- Fixes a plug-in card to a server's chassis and closes the opening round two module ports.
- Datum (mm): x from the board's top edge, y from its front edge, z from its upper face; board 1.57 thick.
- Chassis: plate 18.42 wide, centred on z 6, 79.2 long from x 1.2; outer face y -1.9; end tongue 10.19 x 7.27. Screw tab: seat x 1.2, 11.84 long, offset 3.7 upward; fork 4.42 wide, its round end centred on y -8.25 and z 15.4, open upward.
- Board holes 2.7 at (5.9, 7.5) and (60.2, 7.5) for M2.5 screws from above; 2.6 free below the board.
- Ports: 14.5 x 9.45 outside, centred on x 18 and 41.3, z 5.71, with contact springs needing a 0.7 gap. Below each, a latch 5.1 wide stops at z 0.185.
- Lights: x 27.9, 31.2, 51.2, 54.5; z 1.4.
- A 90 N pull on a port reaches the board screws.
- 200,000 yearly.

This is a sheet part with bends on three sides. Steel DC01, 0.86 mm thick, runs through a progressive die and is nickel-plated, which gives the contact springs a clean face.

The windows are the ports plus 0.7 mm all round: 15.9 x 10.85 mm. A dip 0.1 mm deep and 5.5 mm wide in each lower edge puts the latch's stop at z 0.185. Four 2.2 mm holes show the lights and leave at least 0.85 mm of metal beside the windows.

Two ears fold under the board. Sheet alone would hold under two M2.5 threads, so each ear has a boss drawn 0.8 mm down, for 1.66 mm of thread, and stays inside the 2.6 mm below the board. The ears reach 3.5 mm past the hole centres, to leave metal for the drawing.

A rim folded along the top edge stiffens the plate where the windows weaken it. Reliefs 1.2 mm wide at the bend ends keep the sheet from tearing.

The model, in FreeCAD:

```python
"""Bracket."""

from math import radians, sin, tan

import FreeCAD as App
import Part
from FreeCAD import Vector

BOARD_T = 1.57
SCREW_X = (5.9, 60.2)
SCREW_Y = 7.5
SCREW_D = 2.5
PORT_X = (18, 41.3)
MOUTH_Z = 1.3
CAGE_TILT = 1
CAGE_W = 14
CAGE_H = 8.95
CAGE_T = 0.25
COLLAR_T = 0.05
FINGER_RISE = 0.7
FINGER_LINE = [(1, COLLAR_T / 2), (1.6, COLLAR_T / 2), (3.7, FINGER_RISE + COLLAR_T / 2), (9, COLLAR_T / 2)]  # along the cage, off its wall; the tip slides on it
BRACKET_T, BRACKET_R, BRACKET_W, BRACKET_L = 0.86, 0.5, 18.42, 79.2
FACE_Y, TAB_X, BRACKET_Z = -1.9, 1.2, 6  # outer face, the screw tab's seat, the middle
TONGUE_W, TONGUE_L = 10.19, 7.27
TAB_L, TAB_SHIFT, FORK_W, FORK_Y, FORK_Z = 11.84, 3.7, 4.42, 6.35, 15.4
DIMPLE_AT, DIMPLE_D, DIMPLE_H = (-10.2, 4.7), 1.4, 0.4
RIM_X, RIM_Y, RELIEF, RELIEF_DEPTH = (8.7, 60), 1.6, 1.2, 0.6
EAR_EDGE, BOSS_H = 3.5, 0.8  # ears under the board, each with a drawn and tapped boss
SHELF_X, EAR_END = (SCREW_X[0] - EAR_EDGE, SCREW_X[1] + EAR_EDGE), SCREW_Y + EAR_EDGE
LIGHT_X, LIGHT_Z, LIGHT_D = (9.9, 13.2), 1.4, 2.2
HOLE_X, HOLE_D = 67.5, 4.8
WINDOW_W, WINDOW_H = CAGE_W + 2 * (CAGE_T + FINGER_RISE), CAGE_H + 2 * (CAGE_T + FINGER_RISE)
DIP_W, DIP_H = 5.5, 0.1  # in each window's lower edge: the latch tongue's stop
WINDOW_Z = MOUTH_Z + CAGE_H / 2 - FINGER_LINE[2][0] * tan(radians(CAGE_TILT))
TOP_Z, LOW_Z, TIP_X = BRACKET_Z + BRACKET_W / 2, BRACKET_Z - BRACKET_W / 2, TAB_X + BRACKET_L
RIM_BEND_Z, SHELF_BEND_Z, ROOT_Z = TOP_Z - BRACKET_T - BRACKET_R, BRACKET_R - BOARD_T, LOW_Z + TAB_SHIFT
TAPER_X = TIP_X - TONGUE_L - (BRACKET_W - TONGUE_W) / 2
PLATE_EDGE = [  # x, z: from the end of the shelf round the tongue to the end of the rim
    (SHELF_X[1], SHELF_BEND_Z + RELIEF_DEPTH, 0.5), (SHELF_X[1] + RELIEF, SHELF_BEND_Z + RELIEF_DEPTH, 0.5), (SHELF_X[1] + RELIEF, LOW_Z, 2),
    (TAPER_X, LOW_Z, 0.5), (TIP_X - TONGUE_L, BRACKET_Z - TONGUE_W / 2, 0.5), (TIP_X, BRACKET_Z - TONGUE_W / 2, 1.5),
    (TIP_X, BRACKET_Z + TONGUE_W / 2, 1.5), (TIP_X - TONGUE_L, BRACKET_Z + TONGUE_W / 2, 0.5), (TAPER_X, TOP_Z, 0.5),
    (RIM_X[1] + RELIEF, TOP_Z, 0.5), (RIM_X[1] + RELIEF, RIM_BEND_Z - RELIEF_DEPTH, 0.5), (RIM_X[1], RIM_BEND_Z - RELIEF_DEPTH, 0.5)]
WINDOW_EDGE = [(side * w / 2, WINDOW_Z + z, r) for side in (-1, 1) for w, z, r in (  # x from the port's middle, z
    (WINDOW_W, WINDOW_H / 2, 0.5), (WINDOW_W, -WINDOW_H / 2, 0.5), (DIP_W + 2 * DIP_H, -WINDOW_H / 2, 0), (DIP_W, -WINDOW_H / 2 - DIP_H, 0))[::-side]]
NECK_EDGE = [(RIM_X[0], RIM_BEND_Z - RELIEF_DEPTH, 0.5), (RIM_X[0] - RELIEF, RIM_BEND_Z - RELIEF_DEPTH, 0.5), (RIM_X[0] - RELIEF, TOP_Z, 1.2)]
TAB_EDGE = [  # y, z: from the top of the root round the fork
    (FACE_Y - RELIEF, TOP_Z, 0.5), (FACE_Y - RELIEF, TOP_Z + TAB_SHIFT, 1.3),
    (FACE_Y - FORK_Y + FORK_W / 2, TOP_Z + TAB_SHIFT, 1.3), (FACE_Y - FORK_Y + FORK_W / 2, FORK_Z - FORK_W / 2, 2.2),
    (FACE_Y - FORK_Y - FORK_W / 2, FORK_Z - FORK_W / 2, 2.2), (FACE_Y - FORK_Y - FORK_W / 2, TOP_Z + TAB_SHIFT, 1),
    (FACE_Y - TAB_L, TOP_Z + TAB_SHIFT, 1.9), (FACE_Y - TAB_L, ROOT_Z, 1.9)]
SHELF_EDGE = [  # x, y: round the two ears
    (SHELF_X[0], EAR_END, 2), (SCREW_X[0] + EAR_EDGE, EAR_END, 2), (SCREW_X[0] + EAR_EDGE, RIM_Y, 1),
    (SCREW_X[1] - EAR_EDGE, RIM_Y, 1), (SCREW_X[1] - EAR_EDGE, EAR_END, 2), (SHELF_X[1], EAR_END, 2)]
BRACKET_HOLES = [(x + dx, LIGHT_Z, LIGHT_D) for x in PORT_X for dx in LIGHT_X] + [(HOLE_X, BRACKET_Z, HOLE_D)]

XY = App.Rotation()
XZ = App.Rotation(Vector(1, 0, 0), 90)  # normal to -y
YZ = App.Rotation(Vector(1, 1, 1), 120)  # normal to +x


def outline(corners):
    """A face from its corners, each rounded by its own radius."""
    points = [Vector(*corner[:2]) for corner in corners]
    turns = []
    for i, point in enumerate(points):
        radius = sum(corners[i][2:])
        if not radius:
            turns.append([point])
            continue
        back = (points[i - 1] - point).normalize()
        ahead = (points[(i + 1) % len(points)] - point).normalize()
        half = back.getAngle(ahead) / 2
        reach = radius / tan(half)
        inward = (back + ahead).normalize()
        turns.append([point + back * reach, point + inward * (radius / sin(half) - radius), point + ahead * reach])
    edges = []
    for i, turn in enumerate(turns):
        edges.append(Part.LineSegment(turns[i - 1][-1], turn[0]).toShape())
        if len(turn) == 3:
            edges.append(Part.Arc(*turn).toShape())
    return Part.Face(Part.Wire(edges))


def bent(line, thickness, radius):
    """The section of a strip with one square bend, from its middle line and its inner radius."""
    start, corner, end = (Vector(*point) for point in line)
    u, v = ((point - corner).normalize() * (thickness / 2) for point in (start, end))
    corners = [(start - v, 0), (corner - u - v, radius + thickness), (end - u, 0),
               (end + u, 0), (corner + u + v, radius), (start + v, 0)]
    return outline([(point.x, point.y, rounding) for point, rounding in corners])


def prism(face, depth, plane, origin):
    """A face extruded along its normal, then set on a plane at the origin given."""
    solid = face.extrude(Vector(0, 0, depth))
    solid.Placement = App.Placement(Vector(*origin), plane)
    return solid


t, r = BRACKET_T, BRACKET_R
middle, root_x, bend_y = FACE_Y + t / 2, TAB_X + r, FACE_Y + t + r
window = outline(WINDOW_EDGE)
plate = outline([(SHELF_X[1], SHELF_BEND_Z), *PLATE_EDGE, (RIM_X[1], RIM_BEND_Z), (RIM_X[0], RIM_BEND_Z), *NECK_EDGE,
                 (root_x, TOP_Z), (root_x, ROOT_Z), (SHELF_X[0], ROOT_Z, 0.5), (SHELF_X[0], SHELF_BEND_Z)])
bracket = prism(plate, -t, XZ, (0, FACE_Y, 0))
for x in PORT_X:
    bracket = bracket.cut(prism(window, -t, XZ, (x, FACE_Y, 0)))
for x, z, d in BRACKET_HOLES:
    bracket = bracket.cut(Part.makeCylinder(d / 2, t, Vector(x, FACE_Y, z), Vector(0, 1, 0)))

# forked screw tab, bent outward
tab_bend = bent([(root_x + 0.5, middle), (TAB_X - t / 2, middle), (TAB_X - t / 2, FACE_Y - 0.6)], t, r)
bracket = bracket.fuse(prism(tab_bend, TOP_Z - ROOT_Z, XY, (0, 0, ROOT_Z)))
tab = outline([(FACE_Y - r, TOP_Z), *TAB_EDGE, (FACE_Y - r, ROOT_Z)])
bracket = bracket.fuse(prism(tab, -t, YZ, (TAB_X, 0, 0)))
dimple, hollow = (
    Part.makeCone(DIMPLE_D / 2 + DIMPLE_H, DIMPLE_D / 2, DIMPLE_H, Vector(x, *DIMPLE_AT), Vector(1, 0, 0))
    for x in (TAB_X, TAB_X - t))
bracket = bracket.fuse(dimple).cut(hollow)

# rim along the top, and the shelf under the board with its two ears
for (left, right), start, z in ((RIM_X, RIM_BEND_Z - 0.1, TOP_Z - t / 2), (SHELF_X, SHELF_BEND_Z + 0.1, -BOARD_T - t / 2)):
    section = bent([(middle, start), (middle, z), (RIM_Y, z)], t, r)
    bracket = bracket.fuse(prism(section, right - left, YZ, (left, 0, 0)))
shelf = outline([(SHELF_X[0], bend_y), *SHELF_EDGE, (SHELF_X[1], bend_y)])
bracket = bracket.fuse(prism(shelf, -t, XY, (0, 0, -BOARD_T)))
for x in SCREW_X:
    top, down = Vector(x, SCREW_Y, -BOARD_T), Vector(0, 0, -1)
    bracket = bracket.fuse(Part.makeCylinder((SCREW_D + t) / 2, t + BOSS_H, top, down))
    bracket = bracket.cut(Part.makeCylinder(SCREW_D / 2, t + BOSS_H, top, down))

result = bracket.removeSplitter()
Part.show(result)
```
